Under the floor of a scrubbing machine lies a linear actuator, pinned at its rear end only. Its front end pulls on a cord, so when the cord is slack the actuator would droop about its pin. This part holds it level.

Datum: the actuator's axis, 160 mm ahead of the pin.

- At this station the actuator is a plain tube, 30 mm across.
- The floor plate's flat steel underside is 25.9 mm above the axis.
- The actuator must come out without removing this part: 22 mm forward, then 19.5 mm to the left, then down.
- Load: 40 N downward, jolts included. The cord's pull runs along the axis and does not load this part.
- Splashes of dirty water.
- Needed: 300 a year.

With only 40 N to carry, access decides the shape. A hook open to the left lets the tube slide out sideways, where a ring would trap it.

I laser-cut it from 5 mm S235 and weld its 27 mm wide top edge to the floor plate. After welding it is painted with the frame, against the splashes. The opening is 31.6 mm high, with its centre 0.5 mm above the axis. That leaves 0.3 mm under the tube and 1.3 mm over it, so the actuator lies nearly level without being clamped.

The lower lip is 8.7 mm deep under the tube and ends 3 mm past the axis. It still reaches under the tube's lowest point, yet a 19.5 mm shift carries the tube's near side to 4.5 mm, clear of the lip, and the actuator drops out.

The part in FreeCAD (millimetres):

```python
"""Actuator cradle."""

import math
import FreeCAD as App
import Part
from FreeCAD import Vector

def polar(r, degrees):
    return r * math.cos(math.radians(degrees)), r * math.sin(math.radians(degrees))


FLOOR_Z = 280
DECK_X = -60
PLATE = 5
UNDER_Z = FLOOR_Z - PLATE
LINK_BUSH = (10.1, 12, 7, 18, 1)
END_PLAY = 0.5  # here, how far the opening's centre lies above the actuator's axis
PIVOT_Y = 415
PIVOT_Z = 190
HANGER_HALF = 130
DECK_DROOP = 16
CRANK = 60
CRANK_ANGLE = 96
LINK_HALF = HANGER_HALF - LINK_BUSH[4] - END_PLAY
CRANK_PIN = (DECK_X + LINK_HALF - PLATE / 2, PIVOT_Y + polar(CRANK, CRANK_ANGLE - DECK_DROOP)[0], PIVOT_Z + polar(CRANK, CRANK_ANGLE - DECK_DROOP)[1])
SQUEEGEE_LUG = (DECK_X, 1217, CRANK_PIN[2])


drop, r = UNDER_Z - SQUEEGEE_LUG[2], 15.8
p = Part.makeBox(3 + 24, PLATE, drop + 24, Vector(-24, -PLATE / 2, -24))
for x, z, radius in [(-24, -24, 15), (3, -24, 2)]:
    p = p.makeFillet(radius, [e for e in p.Edges if e.CenterOfMass.isEqual(Vector(x, 0, z), 1e-4)])

top, bottom = END_PLAY + r, END_PLAY - r
arc = Part.Arc(Vector(0, -PLATE, top), Vector(-r, -PLATE, END_PLAY), Vector(0, -PLATE, bottom))
sides = Part.makePolygon([
    Vector(0, -PLATE, bottom),
    Vector(r, -PLATE, bottom),
    Vector(r, -PLATE, top),
    Vector(0, -PLATE, top),
])
opening = Part.Face(Part.Wire([arc.toShape()] + sides.Edges)).extrude(Vector(0, 2 * PLATE, 0))
p = p.cut(opening)

result = p
Part.show(result)
```
